- Lets a hollow arm swing about an upright sleeve and tilt up by 7 degrees. Heights are from the arm's underside.
- Sleeve: 16.9 mm steel journal. The hub stands on a 21 mm ring at -2.3; a coil spring of 20 mm mean diameter rests on its top at +46.3.
- Arm: two slots, 7.1 mm wide and open below, on a level cross axis at +26, between 10.9 and 14 mm from the sleeve's axis.
- Arm's cross rib: an upright face 14.5 mm ahead of the axis, which carries the arm when it is down. Its rear wall, 14.5 mm behind, may stop the tilt. Its side walls are 29 mm apart beside the sleeve, and close to about 28.4 mm at the rib.
- Arm's roof: top at +42, with an opening 21.8 mm wide that reaches 2 mm further ahead than behind, for the tilt. On either side of it, by the cross axis, a crown 3 mm long rises to +43.7. The hub must not drop out.
- Load: 50 N down, 190 mm ahead and 32.5 mm to one side. At the ends of the swing, stops push the arm sideways near its underside.
- 1,500 a year.

One piece serves both motions: a tube that turns on the sleeve, with two trunnions for the tilt. Acetal runs dry on steel, and moulding makes the trunnions part of the body. The 17 mm bore is reamed afterwards, since it is the bearing.

The load sets the foot. Two toes meet the arm's rib about 23.5 mm below the trunnions, so they take 50 x 190/23.5 = 404 N. Each toe is 5 x 5 mm with its outer corner rounded, which keeps the pressure near 11 MPa. The worse trunnion carries a little over 200 N; at 7 mm across, with a 2.6 mm core hole against sinking, that is about 7 MPa in shear.

The toes span 28.1 mm between the arm's walls, so a sideways push reaches the hub at its foot. Behind, the foot has a radius of 11.2 mm, where the arm's rear wall lands at 7 degrees. A groove at +43.9 takes a snap ring just above the roof's two crowns, which keeps the hub in the arm.

CAD program (CadQuery, mm):

```python
"""Arm hub."""

import math
import cadquery as cq

PIN_DRAFT = 0.6  # degrees on ribs, bosses and core pins
EDGE = 0.5  # lead-in on turned corners
TILT = 7
ARM_ROOT_R = 17
ARM_WALL = 2.5
ARM_FILLET = ARM_WALL / 2
TRUNNION_Z = 26
TRUNNION_D = 7
TRUNNION_END = 13.5
TRUNNION_CORE_D = 2.6
ARM_HUB_D, ARM_BORE, ARM_HUB_Z = 21, 17, (-2.3, 46.3)
HUB_RING_Z = 43.9
HUB_GROOVE_D = 20.2
HUB_GROOVE_W = 1.3
TOE_SPAN, TOE_W, TOE_H, TOE_L = 28.1, 5, 5, 1.5  # the flanks of the hub's foot take the push of the swing's stops


def slope(degrees):
    return math.tan(math.radians(degrees))


ROOT_INSIDE = ARM_ROOT_R - ARM_WALL


def boss(d, root, tip):
    """A drafted boss or cored hole, d across at its tip."""
    length = abs(tip - root)
    way = 1 if tip > root else -1
    cone = cq.Solid.makeCone(
        d / 2 + length * slope(PIN_DRAFT), d / 2, length, cq.Vector(0, root, TRUNNION_Z), cq.Vector(0, way, 0)
    )
    return cq.Workplane(obj=cone)


HUB_FOOT_R = ROOT_INSIDE * math.cos(math.radians(TILT)) - TRUNNION_Z * math.sin(math.radians(TILT))
TOE_X = ROOT_INSIDE + (TOE_SPAN / 2 - TOE_W) * slope(PIN_DRAFT)


def toe_gap(bottom):
    """The recess between the hub's two toes."""
    height = TOE_H - bottom
    spread = 2 * height * slope(PIN_DRAFT)
    return (
        cq.Workplane("XY", origin=(TOE_X, 0, bottom))
        .rect(2 * TOE_L + spread, TOE_SPAN - 2 * TOE_W + spread)
        .extrude(height, taper=PIN_DRAFT)
    )


def hub_blank():
    """The hub without its bore; x runs along the arm's root."""
    low, high = ARM_HUB_Z
    r, groove = ARM_HUB_D / 2, HUB_GROOVE_D / 2
    hub = (
        cq.Workplane("XZ")
        .polyline([
            (0, low),
            (HUB_FOOT_R, low),
            (HUB_FOOT_R, TOE_H / 2),
            (r, 2 * TOE_H),
            (r, HUB_RING_Z),
            (groove, HUB_RING_Z),
            (groove, HUB_RING_Z + HUB_GROOVE_W),
            (r, HUB_RING_Z + HUB_GROOVE_W),
            (r, high - 0.3),
            (r - 0.3, high),
            (0, high),
        ])
        .close()
        .revolve(360, (0, 0, 0), (0, 1, 0))
    )
    hub = hub.union(make_pin(TRUNNION_D, 2 * TRUNNION_END))
    for way in -1, 1:
        hub = hub.cut(boss(TRUNNION_CORE_D, way * TRUNNION_END, way * r))
    toes = (
        cq.Workplane("XZ")
        .polyline([(0, 0), (TOE_X, 0), (TOE_X - TOE_H * slope(PIN_DRAFT), TOE_H), (0, TOE_H)])
        .close()
        .extrude(TOE_SPAN / 2, taper=PIN_DRAFT)
        .mirror("XZ", union=True)
    )
    return (
        hub.union(toes)
        .edges()
        .filter(lambda e: e.Center().x > TOE_X - EDGE and abs(e.Center().y) > TOE_SPAN / 2 - EDGE)
        .fillet(ARM_FILLET)
        .cut(toe_gap(low))
    )


def make_pin(d, length):
    return (
        cq.Workplane("XZ", origin=(0, length / 2, TRUNNION_Z))
        .circle(d / 2)
        .extrude(length)
        .edges("%CIRCLE")
        .chamfer(0.4)
    )


bore = (
    cq.Workplane("XY", origin=(0, 0, ARM_HUB_Z[0]))
    .circle(ARM_BORE / 2)
    .extrude(ARM_HUB_Z[1] - ARM_HUB_Z[0])
)

result = hub_blank().cut(bore)
```
